Design the insulating base for one pole of a 600 V, 200 A fuse block, 30,000 a year. Datum: panel face, pole centre; fuse along y.

Two live terminals, 30 mm long, stand at y ±56, z 28, over x −28.5 to 5.6. Each has a 4 mm pilot hole at x −2.4 and, 10.2 mm either side, an M6 screw from below through a 10 × 4 mm sleeve. Heads and 18 mm washers reach 9.1 mm below the sleeves. Caps 19 mm across and 12 long, with a 19.3 mm bead, cover them. Live metal stays 12.7 mm from the panel.

The fuse body, 41.3 × 76 mm, lies at x 4.5, z 54.8; 18 mm cables enter at x −14, z 44.8. Each terminal passes on 42.4 N·m and 2,200 N of cable pull. Four M8 screws hold the base. Poles join at 66 mm pitch and take a clip-on cover. Flammability V-0.

The base must be stiff, insulating and cheap to repeat, so it is moulded in glass-filled V-0 PBT. Everything runs along the mould's opening direction, square to the panel, and no slides are needed.

The decks lie at z 28. Sleeves take 4 mm and the screw heads with their washers another 9.1, which leaves the heads 14.9 mm above the panel. Each sits in a well whose mouth is 7 mm up. A 12 mm cap that slips down to the panel therefore still has 5 mm in its well.

A 3.85 mm pip locates each terminal. Seats 0.25 mm from its ends back up the sleeves, which see 42.4 / 0.0204 = 2.1 kN each under the wrench.

Between the decks the floor drops to 16.5 mm, so the panel-screw bosses stay short. Two have slots to forgive the drilling. Side barriers rise to 76 mm, just above the fuse, and carry the cover's grooves. Dovetails and a thin latch join the poles.

The part in build123d (millimetres):

```python
"""Base."""

from math import radians, tan
from build123d import *

width, length, height = 66, 155, 76
wall, rim, end_rim, corner_r = 2.5, 2.4, 1.3, 0.7
draft, side_draft, boss_draft = 0.5, 0.75, 1
floor, deck = 16.5, 28
step_y, step_lean, step_r = 39.5, 5, 6
half_w, half_l = width / 2, length / 2
barrier_x, guide_x = 29.3, 28.5
knee_y, knee_z, tip_y, tip_z, shoulder_y = 84.3, 24.5, 83, 72, 67
notch_low, notch_high = 11, 20.5
groove_y, groove_w, catch_z, catch_proud = 80.6, 3.2, 64.5, 0.7
tab_foot, tab_top, tab_z, tab_t, tab_back = 19, 16, 37, 2, 0.2
cable_d, scoop_d = 14.6, 18.6  # bare 250 kcmil on the lug's floor; the scoop clears its insulation, 18 across
fix_x, fix_y, fix_d, slot_run = 17.4, 16.2, 8.6, 8
collar_d, collar_h, boss_d = 13.3, 3.3, 23.2
recess_z = 5.8
recess_d = 20  # for the screws' washers and a 13 mm socket
terminal_y, screw_x, screw_pitch = 56, -2.4, 20.4
well_d, well_z, cap_seat = 23.2, 7, 19.3
well_bore, well_floor = 18.6, 24
rib_t, cross_t, blend, root_r = 1.3, 1.8, 0.6, 0.4
crank_left, crank_right, spine_top, spine_low = -24, 20.8, 24.3, 30
bulge_x, bulge_d, bulge_z = -16, 17.4, 20
bulge_core = 11.4
seat_h, seat_play, fuse_room = 4, 0.25, 44  # the fuse's body is 41.3 across
pip_d = 3.85
pip_h = 3
pip_lead = 1.5
tail_y, tail_w, tail_out, tail_h, tail_angle, tail_play = 53.8, 13.8, 2.5, 22, 38, 0.2
pad_w, tail_pad_x, catch_pad_x = 17.4, 27.8, 28.5
window_w, window_x, window_z = 12.4, -28.2, floor - rib_t
latch_w, latch_t, latch_z = 8, 1.1, 3.5
tooth_w, tooth_out, tooth_z, tooth_h, tooth_land = 7.5, 1.7, 4.5, 3.5, 0.6
keeper_w, keeper_x = 14.8, 30.8
latch_bite = 0.75
nose_x, nose_z = half_w - tooth_out + latch_bite, tooth_z - tail_play
blade_h, blade_t = 28.6, 4.76
lug_l = 30
face_x = 2.1
wire_x, wire_z, wire_d = -14, 45.5, 16  # 6 AWG to 250 kcmil
wire_floor = wire_z - wire_d / 2
ledge_x = 5.6
ledge_z = 40.5
rebate_x = -10
cap_h = well_z + 5  # longer than its way to the panel, so the panel keeps even a slack cap in its well
sleeve_hole = 9.9
standing = (Align.CENTER, Align.CENTER, Align.MIN)
terminals = [(0, y) for y in (terminal_y, -terminal_y)]
screw_ys = (-screw_pitch / 2, screw_pitch / 2)
wells = [(screw_x, y + dy) for _, y in terminals for dy in screw_ys]


def lean(rise, angle=draft):
    return rise * tan(radians(angle))


def fixings(d):
    """Two rounds on one diagonal, two crosswise slots on the other."""
    with BuildSketch() as plan:
        with Locations((fix_x, -fix_y), (-fix_x, fix_y)):
            Circle(d / 2)
        with Locations((fix_x - slot_run / 2, fix_y), (slot_run / 2 - fix_x, -fix_y)):
            SlotCenterToCenter(slot_run, d)
    return plan.sketch


def dip(inset):
    """Side view of the low floor under the fuse body: its underside, or its top at an inset of one wall."""
    y, z = step_y - inset, floor - wall + inset
    top = y + lean(height - z, step_lean)
    with BuildSketch() as side:
        Polygon((-y, z), (y, z), (top, height), (-top, height), align=None)
        fillet(side.vertices().group_by(Axis.Y)[0], step_r - inset)
    return side.sketch


def dovetails(x, play=0.0):
    """Plan of the two dovetails on a wall at x."""
    tip, deep = x - tail_out - play, tail_out + 1.5
    wide = tail_w / 2 + play / tan(radians(45 - tail_angle / 2))
    neck = wide - lean(deep, tail_angle)
    with BuildSketch() as plan:
        with Locations((tip, tail_y), (tip, -tail_y)):
            Polygon((0, -wide), (deep, -neck), (deep, neck), (0, wide), align=None)
    return plan.sketch


def outer_faces():
    """End view of the drafted side faces."""
    top = half_w - lean(height, side_draft)
    with BuildSketch() as end:
        Polygon((-half_w, 0), (half_w, 0), (top, height), (-top, height), align=None)
    return end.sketch


def grooves():
    """The room of the cover's grooves, up to their catches."""
    with BuildPart() as room:
        with BuildSketch():
            with Locations((0, groove_y), (0, -groove_y)):
                Rectangle(width - 2 * rim, groove_w)
        extrude(amount=catch_z, taper=draft)
    return room.part


def rising(room, z, y):
    """The edges that rise from height z beside the ribs at y and -y."""
    return [e for e in room.edges() if abs(e.bounding_box().min.Z - z) < 0.01 and e.bounding_box().size.Z > wall
            and abs(abs(e.center().Y) - y) < cross_t]


def underside():
    """The open room under floor and decks, between bosses, wells and ribs."""
    under = deck - wall
    with BuildPart() as web:
        with BuildSketch(Plane.XY.offset(under)):
            with Locations((0, fix_y), (0, -fix_y)):
                Rectangle(width, rib_t + 2 * lean(under))
            with Locations(*terminals):
                Rectangle(width, cross_t + 2 * lean(under))
        extrude(amount=-under, taper=draft)
        with BuildSketch(Plane.XY.offset(under)):
            with Locations((screw_x, (fix_y + step_y) / 2), (screw_x, -(fix_y + step_y) / 2)):
                Rectangle(rib_t + 2 * lean(under), step_y - fix_y)
        extrude(amount=-under, taper=draft)
        # The ribs drop to the wells' rims
        with BuildSketch(Plane.XZ):
            Polygon((rim - half_w, 0), (tail_pad_x, 0), (crank_right, well_z), (crank_left, well_z), align=None)
        crank = extrude(amount=cross_t, both=True, mode=Mode.PRIVATE)
        with Locations(*terminals):
            add(crank, mode=Mode.SUBTRACT)
        with BuildSketch(Plane.YZ):
            Polygon((spine_top, 0), (step_y, 0), (step_y, well_z), (spine_low, well_z), align=None)
            mirror(about=Plane.YZ)
        extrude(amount=half_w, both=True, mode=Mode.SUBTRACT)

    with BuildPart() as room:
        with BuildSketch() as plan:
            Rectangle(width - 2 * rim, length - 2 * end_rim)
            with Locations((tail_pad_x, tail_y), (tail_pad_x, -tail_y), (catch_pad_x, 0)):
                Rectangle(width, pad_w, align=(Align.MIN, Align.CENTER), mode=Mode.SUBTRACT)
            with Locations((window_x + rib_t, 0)):
                Rectangle(width, window_w + 2 * rib_t, align=(Align.MAX, Align.CENTER), mode=Mode.SUBTRACT)
            fillet(plan.vertices(), corner_r)
        extrude(amount=under, taper=draft)
        with BuildSketch(Plane.YZ):
            add(dip(0))
        extrude(amount=half_w, both=True, mode=Mode.SUBTRACT)
        add(web.part, mode=Mode.SUBTRACT)
        # Bosses and their collars
        with BuildSketch(Plane.XY.offset(floor)):
            add(fixings(boss_d))
        extrude(amount=collar_h - floor, taper=boss_draft, mode=Mode.SUBTRACT)
        with BuildSketch(Plane.XY.offset(collar_h)):
            add(fixings(collar_d))
        extrude(amount=-collar_h, taper=boss_draft, mode=Mode.SUBTRACT)
        # Wells, and a bulge under each wire screw
        with Locations(*[(x, y, well_z) for x, y in wells]):
            Cone(well_d / 2, well_d / 2 + lean(under - well_z), under - well_z, align=standing, mode=Mode.SUBTRACT)
        with Locations(*[(bulge_x, y, bulge_z) for _, y in terminals]):
            Cone(bulge_d / 2, bulge_d / 2 + lean(under - bulge_z), under - bulge_z, align=standing, mode=Mode.SUBTRACT)
        # The ribs blend into wells, collars and walls, and all into the floor
        fillet([e for e in rising(room, well_z, terminal_y) if abs(e.center().X - screw_x) < well_d / 2], blend)
        fillet(rising(room, 0, fix_y), blend)
        fillet(room.edges().filter_by(Plane.XY).filter_by(lambda e: abs(e.center().Z - floor + wall) < 0.01), root_r)
    return room.part


def topside():
    """The room between the barriers, over floor and decks."""
    with BuildPart() as room:
        with BuildSketch(Plane.YZ):
            add(dip(wall))
            with Locations((0, deck)):
                Rectangle(2 * length, height - deck, align=(Align.CENTER, Align.MIN))
        extrude(amount=half_w, both=True)
        with BuildSketch(Plane.XY.offset(height)):
            Rectangle(2 * (barrier_x + lean(height - floor)), length)
        extrude(amount=-height, taper=draft, mode=Mode.INTERSECT)
        # The inner wells stand out from the steps
        with Locations(*[(x, y, floor) for x, y in wells]):
            Cone(well_d / 2 + lean(deck - floor), well_d / 2, deck - floor, align=standing, mode=Mode.SUBTRACT)
        # Openings for the cables, between the guides
        for y, z in ((half_l - wall, deck), (groove_y, knee_z)):
            with BuildSketch(Plane.XY.offset(height)):
                with Locations((0, y)):
                    Rectangle(2 * (guide_x + lean(height - deck)), 15, align=(Align.CENTER, Align.MIN))
                mirror(about=Plane.XZ)
            extrude(amount=z - height, taper=draft)
        # Seats square up each terminal and share the wrench's torque; the inner ones rise as wire stops
        seat_y = (lug_l + wall) / 2 + seat_play
        for x, y, z in ((ledge_x, seat_y, deck + seat_h), (ledge_x, -seat_y, deck + seat_h), (rebate_x, -seat_y, wire_z)):
            with BuildSketch(Plane.XY.offset(deck)):
                with Locations((x, terminal_y + y), (x, -terminal_y - y)):
                    Rectangle(half_w + x, wall, align=(Align.MAX, Align.CENTER))
            extrude(amount=z - deck, taper=draft, mode=Mode.SUBTRACT)
        with BuildSketch(Plane.XZ):
            with Locations((face_x + blade_t / 2, ledge_z + blade_h / 2)):
                Circle(fuse_room / 2)
        extrude(amount=terminal_y, both=True)
        # Recesses for the panel screws' heads, and the cores of the bulges
        with BuildSketch(Plane.XY.offset(floor)):
            add(fixings(recess_d))
        extrude(amount=recess_z - floor, taper=boss_draft)
        fillet(room.edges().group_by(Axis.Z)[0], blend)
        with BuildSketch(Plane.XY.offset(deck)):
            with Locations((bulge_x, terminal_y), (bulge_x, -terminal_y)):
                Circle(bulge_core / 2)
        extrude(amount=bulge_z + wall - deck, taper=boss_draft)
    return room.part


with BuildPart() as base:
    with BuildSketch(Plane.YZ):
        Polygon((0, 0), (half_l, 0), (knee_y, knee_z), (tip_y, tip_z), (half_l, tip_z), (shoulder_y, height),
                (notch_high, height), (notch_low, floor), (0, floor), align=None)
        mirror(about=Plane.YZ)
    extrude(amount=half_w, both=True)
    with BuildSketch(Plane.XZ):
        add(outer_faces())
    extrude(amount=length, both=True, mode=Mode.INTERSECT)
    add(topside(), mode=Mode.SUBTRACT)
    add(underside(), mode=Mode.SUBTRACT)

    # The barriers overhang the end walls; the cover slides into their grooves and hooks under the catches
    for y1, z in ((groove_y, deck), (knee_y + 1, knee_z)):
        with BuildSketch():
            with Locations((0, half_l)):
                Rectangle(width - 2 * rim, y1 - half_l, align=(Align.CENTER, Align.MIN))
            mirror(about=Plane.XZ)
        extrude(amount=z, taper=draft, mode=Mode.SUBTRACT)
    add(grooves(), mode=Mode.SUBTRACT)
    catch_x = half_w - rim - lean(catch_z) - catch_proud
    for y in (groove_y, -groove_y):
        for x, z, w in ((catch_x, catch_z, groove_w - 2 * lean(catch_z)), (half_w - rim, height, groove_w - 2 * lean(knee_z))):
            with BuildSketch(Plane.XY.offset(z)):
                with Locations((0, y)):
                    Rectangle(2 * x, w)
        loft(mode=Mode.SUBTRACT)

    # Tabs before the lugs, scooped to clear the cables
    for y in (half_l - tab_back - tab_t / 2, tab_t / 2 + tab_back - half_l):
        for w, z, t in ((tab_foot, deck, tab_t), (tab_top, tab_z, tab_t - 2 * lean(tab_z - deck, boss_draft))):
            with BuildSketch(Plane.XY.offset(z)):
                with Locations((wire_x, y)):
                    Rectangle(w, t)
        loft()
        with BuildSketch(Plane.XZ.offset(-y)):
            with Locations((wire_x, wire_floor + cable_d / 2)):
                Circle(scoop_d / 2)
        extrude(amount=tab_t, both=True, mode=Mode.SUBTRACT)
    # A pip pilots each terminal by the hole in its underside
    with Locations(*[(screw_x, y, deck) for _, y in terminals]):
        Cylinder(pip_d / 2, pip_h, align=standing)
        with Locations((0, 0, pip_h)):
            Cone(pip_d / 2, pip_d / 4, pip_lead, align=standing)

    # Holes
    with BuildSketch():
        add(fixings(fix_d + 2 * lean(recess_z)))
    extrude(amount=recess_z, taper=draft, mode=Mode.SUBTRACT)
    for d, z0, z1 in ((cap_seat, well_z, well_z + cap_h), (well_bore, well_z + cap_h, well_floor), (sleeve_hole, well_floor, deck)):
        with BuildSketch(Plane.XY.offset(z0)):
            with Locations(*wells):
                Circle(d / 2)
        extrude(amount=z1 - z0, taper=draft, mode=Mode.SUBTRACT)

    # Dovetails on one side, their pockets on the other
    with BuildSketch():
        add(dovetails(-half_w))
    extrude(amount=tail_h, taper=side_draft)
    with BuildSketch():
        add(dovetails(half_w, tail_play))
    extrude(amount=tail_h, taper=side_draft, mode=Mode.SUBTRACT)
    # The latch hangs from the floor in a window of the wall
    with BuildSketch():
        with Locations((window_x, 0)):
            Rectangle(10, window_w, align=(Align.MAX, Align.CENTER))
        with Locations((latch_t - half_w, 0)):
            Rectangle(10, latch_w, align=(Align.MAX, Align.CENTER), mode=Mode.SUBTRACT)
    extrude(amount=window_z, taper=draft, mode=Mode.SUBTRACT)
    with Locations((-half_w, 0, 0)):
        Box(2 * rim, latch_w + 1, latch_z, align=standing, mode=Mode.SUBTRACT)
    with BuildSketch(Plane.XZ):
        with Locations((-half_w, tooth_z)):
            Polygon((latch_t / 3, 0), (latch_t / 3, tooth_h), (-tooth_out, tooth_land), (-tooth_out, 0), align=None)
    extrude(amount=tooth_w / 2, both=True)
    # The next pole's latch rides over a ramp and springs into the recess above it
    with BuildSketch(Plane.XZ):
        Polygon((keeper_x, 0), (half_w, 0), (half_w, nose_z), (nose_x, nose_z), (nose_x, nose_z - tooth_land), align=None)
    extrude(amount=keeper_w / 2, both=True, mode=Mode.SUBTRACT)
    with BuildSketch(Plane.XY.offset(floor)):
        with Locations((keeper_x - lean(floor), 0)):
            Rectangle(5, keeper_w + 2 * lean(floor - nose_z), align=(Align.MIN, Align.CENTER))
    extrude(amount=nose_z - floor, taper=draft, mode=Mode.SUBTRACT)

result = base.part
```
